- Upright tongue on a cleaning robot's removable rear guard, one on each side, by which the guard bolts to the chassis.
- It stands on the guard's horizontal steel ledge, 3 mm thick. The ledge's top is the datum. Its inner edge is flush with the cleat's free side; the bracket hangs over the ledge on the other side.
- It lies face to face against a chassis bracket, a flat plate that ends 2 mm above the datum.
- The bracket's M10 bolt runs across the machine, 17 mm above the datum. Its lock nut, 16 mm across flats, sits on the cleat's free side and needs a spanner.
- 700 N lengthwise or 550 N sideways at the bolt when the guard catches on a rack.
- Splashed with water and detergent.
- Make 120 a year.

This is a short lever with one bolt, so a laser-cut rectangle of S235 does it, with its foot bevelled for the weld: 60 mm long, 33 mm high and 5 mm thick. It is welded to the ledge and powder-coated with the guard.

The 11 mm hole sits 17 mm above the ledge. The nut's corners reach about 9 mm from the axis, so nearly 8 mm of the face stays free below, of which the weld takes 4 mm. The ledge ends flush with that face and is out of the spanner's way. Above the hole 10.5 mm of metal remains.

Sideways load bends the plate: just above the bevel, 550 N × 13 mm on a 60 × 5 mm section gives 29 MPa. The length also gives the weld its share of the 700 N lengthwise pull. There are no bends and no second hole, so the piece fits left or right, turned with its bevel to the nut's side.

A square foot would leave no place for a sound weld: on the free side a fillet has no ledge to lie on, and on the other the bracket leaves only 2 mm. So the foot has a 4 mm × 45° bevel along its free side, to be filled with weld at least 3 mm deep. On the weld's 60 × 3 mm the sideways load, 550 N × 17 mm, gives 104 MPa, under half of the steel's 235 MPa yield.

The model, in build123d:

```python
"""Front cleat. The origin is on the bolt's axis and y points up; the ledge's top, the datum, is at y = -17."""

from build123d import *

PLATE = 5
CLEAR = {3: 3.4, 4: 4.5, 5: 5.5, 6: 6.6, 8: 9, 10: 11}
GUARD_TOP = 160
BRACKET_BOLT = (48, 177)
BEVEL = 4  # along the foot, to be filled with weld


def rounds(spots, d):
    """Round holes in a sketch."""
    with Locations(*spots):
        Circle(d / 2, mode=Mode.SUBTRACT)


x0 = -30
x1 = 30
y0 = GUARD_TOP - BRACKET_BOLT[1]
y1 = 16
holes = [(0, 0, CLEAR[10])]
t = PLATE

with BuildPart() as p:
    with BuildSketch():
        Polygon((x0, y0), (x1, y0), (x1, y1), (x0, y1), align=None)
        for x, y, d in holes:
            rounds([(x, y)], d)
    extrude(amount=t)
    # The free side is z = 0
    chamfer(p.edges().filter_by(Axis.X).group_by(Axis.Y)[0].sort_by(Axis.Z)[0], BEVEL)

result = p.part
```
